This piece moves three legs of a walking toy at once. All sizes are from its centre, at mid-stroke.

- It swivels on an upright journal, 20.4 mm across, between two 23.8 mm flanges 3.1 mm apart. The journal carries it round an upright circle of 3 mm radius, at 80 rpm, in any heading.
- Three lever eyes, 120° apart with one straight ahead, have 3.7 mm throats at 18 mm radius. The piece must slide in them and push them up, down and sideways. Behind each eye, at 26.3 mm, stands a flat that swings with the lever.
- It must not turn with the journal. Two jaws, 2.4 mm wide and open outward, follow its level movement. They lie 14.5 mm to each side, 2 mm to the rear and 19.3 mm down.

In walking, each loaded eye pushes back with about 1.9 N. Contacts are greased. One per toy, 100,000 a year.

Everything here slides on something, so the part is one acetal moulding: a ring with three spokes and two prongs.

The ring is 2.9 mm thick, which leaves 0.2 mm between the flanges. Its 20.6 mm bore has 0.1 mm of play a side, because slack here reaches the feet enlarged.

The spokes are round, 3.4 mm across, and end at 23.1 mm. With the carrier 3 mm back, they still reach 2.1 mm past the throats; 3 mm forward, they stop 0.2 mm short of the flats. Bending is small: 1.9 N × 7.8 mm on a 3.4 mm round gives about 4 MPa.

The prongs end 23.3 mm down, 4 mm below the jaws' middle, so 1 mm remains when the carrier is at its highest. They are 2.2 mm across at the jaws and thicken upward with the draft, which also puts the most material at the root. The mould parts through the spokes' axes, with the prongs in the core, so it needs no slide.

The model, in CadQuery:

```python
"""Upper carrier."""

from math import radians, tan
import cadquery as cq

DRAFT = 0.7
RUN, CLOSE = 0.2, 0.1  # play where one moulding turns in another, and in the bearings and guides that set the gait
LEAD_IN = 0.3
LEG_ANGLES = [-90 + 60 * k for k in range(6)]  # even legs stand, odd legs are lifted
HIP_R = 29
HIP_Z = 54
THROW = 3
SWIVEL_BACK = 2.7
SPOKE, CARRIER_T = 3.4, 2.9
SPOKE_REACH = HIP_R - SWIVEL_BACK - RUN - THROW  # at the end of its stroke a spoke still reaches 2.1 past the throat of the lever's eye
SPOOL_R = 10.2
SPOOL_FLANGE_R = 11.9
PRONG = 2.2
FORK_EYE_Z = 34.7
LONG_FORK = (14.5, 2, 9.8, 29)


def turned(points, plane="XZ", origin=(0, 0, 0)):
    """A solid of revolution about the plane's y axis from (radius, height) corners."""
    return cq.Workplane(plane, origin=origin).polyline(points).close().revolve(360, (0, 0, 0), (0, 1, 0))


def carrier_spokes(angles, root):
    spoke = turned([(0, root), (SPOKE / 2, root), (SPOKE / 2, SPOKE_REACH - 0.3), (SPOKE / 2 - 0.3, SPOKE_REACH), (0, SPOKE_REACH)], "ZX")
    return [spoke.rotate((0, 0, 0), (0, 0, 1), angle) for angle in angles]


def prongs(fork, level):
    """Two prongs that hang from the carrier at that level and slide in its fork's jaws. They have their size where the jaws stand at mid-stroke."""
    jaws = FORK_EYE_Z - level
    tip, root = jaws - THROW - 1, -CARRIER_T / 2
    low, high = (PRONG / 2 + (z - jaws) * tan(radians(DRAFT)) for z in (tip + LEAD_IN, root))
    return [turned([(0, tip), (low - LEAD_IN, tip), (low, tip + LEAD_IN), (high, root), (0, root)], origin=(side * fork[0], fork[1], 0)) for side in (1, -1)]


x, y, *_ = LONG_FORK
carrier = (
    cq.Workplane("XY")
    .circle(SPOOL_R + 3)
    .extrude(CARRIER_T / 2, both=True)
    .union(
        cq.Workplane("XY")
        .pushPoints([(1.5 - x, y), (x - 1.5, y)])
        .slot2D(3 + 2.9, 2.9)
        .extrude(CARRIER_T / 2, both=True)
    )
    .cut(cq.Workplane("XY").circle(SPOOL_R + CLOSE).extrude(CARRIER_T, both=True))
)
for part in carrier_spokes(LEG_ANGLES[::2], SPOOL_FLANGE_R + 0.25) + prongs(LONG_FORK, HIP_Z):
    carrier = carrier.union(part)

result = carrier
```
